- Job: the clear pane through which a technician reads four number drums in a hand pipette.
- It fills an opening in a black polycarbonate surround: 6.6 mm wide, 29 mm high, corner radius 0.8 mm.
- The surround is a curved wall 1.1 mm thick. Its front lies about 14.1 mm before the handle's axis near the opening's lower end and 14.7 mm near the upper end, and bends round the handle (half width about 13.5 mm).
- The pane goes in from behind and must not be pushed out or in by a thumb.
- Behind the surround there is a pocket 8.6 mm wide, reaching 1.1 mm below and 2.7 mm above the opening. Moving straps run behind it; stay at least 11 mm in front of the axis.
- Wiped with 70% ethanol, steamed at 121 °C.
- 50,000 a year.

The pane has to be clear, firmly held and flush with a curved front. I mould it in PC, the surround's own material, so the two can be welded, and PC softens only above the steam's 121 °C.

A flange 0.8 mm wider than the opening on every side lies behind the surround and takes the weld. It is 8.2 x 30.6 mm and 1.05 mm thick, too large to pass out through the opening, while the weld resists a thumb's push inwards. The raised middle is 6.36 x 28.76 mm, which leaves 0.12 mm all round for fitting. It follows the surround's front, so no step collects dirt.

Front and back follow the same curve, 2.15 mm apart in the middle, so the digits aren't distorted by a changing thickness. The mould is polished. It parts through the flange and is gated at the upper end, where the surround hides the mark.

CAD program (CadQuery, mm):

```python
"""Window."""

import math
import cadquery as cq

GRIP = [(0, 12.4, 12.4, 12.4, 2, 2, 0, 0), (15, 13, 13.2, 13.4, 2.2, 2.1, 0, 0), (30, 13.4, 13.9, 14.2, 2.5, 2.1, 0, 0),
        (50, 13.7, 14.5, 14.5, 2.7, 2.2, 0, 0), (70, 13.8, 14.7, 14.7, 2.8, 2.3, 0, 0), (88, 13.8, 14.7, 14.7, 2.8, 2.3, 0, 0),
        (100, 13.8, 14.6, 14.7, 2.6, 2.3, 0, 0)]
WINDOW_PROUD = 0.2
WINDOW_SUNK = 0.9
SIGHT_W, SIGHT, SIGHT_LIP = 6.6, (29, 58), 0.8


def section(z, half, front, back, full_front, full_back, slope=0, droop=0, grow=0):
    """A rounded outline about the axis, which may slope and curl down behind."""
    points = []
    for k in range(24):
        t = math.radians(15 * k - 90)
        c, s = math.cos(t), math.sin(t)
        reach, full = (back + grow, full_back) if s > 0 else (front + grow, full_front)
        r = (abs(c) ** full + abs(s) ** full) ** (-1 / full)
        y = reach * r * s
        points.append(cq.Vector((half + grow) * r * c, y, z + slope * y - droop * max(y / reach, 0) ** 4))
    edge = cq.Edge.makeSpline(points[21:] + points[:21], periodic=True, parameters=list(range(25)))
    return cq.Wire.assembleEdges([edge])


def eased(rows):
    """The rows with their corners cut twice, so that a loft flows through them."""
    for _ in range(2):
        rows = [rows[0], *([p + f * (q - p) for p, q in zip(a, b)] for a, b in zip(rows, rows[1:]) for f in (0.25, 0.75)), rows[-1]]
    return rows


def grip(grow):
    return cq.Workplane(obj=cq.Solid.makeLoft([section(*row, grow=grow) for row in eased(GRIP)]))


def sight_prism(grow):
    return (
        cq.Workplane("XZ")
        .center(0, sum(SIGHT) / 2)
        .rect(SIGHT_W + 2 * grow, SIGHT[1] - SIGHT[0] + 2 * grow)
        .extrude(20)
        .edges("|Y")
        .fillet(0.8 + grow)
    )


# The clear pane over the counter has a flange that is welded behind the surround
window = (
    sight_prism(SIGHT_LIP)
    .intersect(grip(-WINDOW_SUNK))
    .union(sight_prism(-0.12).intersect(grip(WINDOW_PROUD)))
    .cut(grip(-WINDOW_SUNK - 1.05))
)

result = window
```
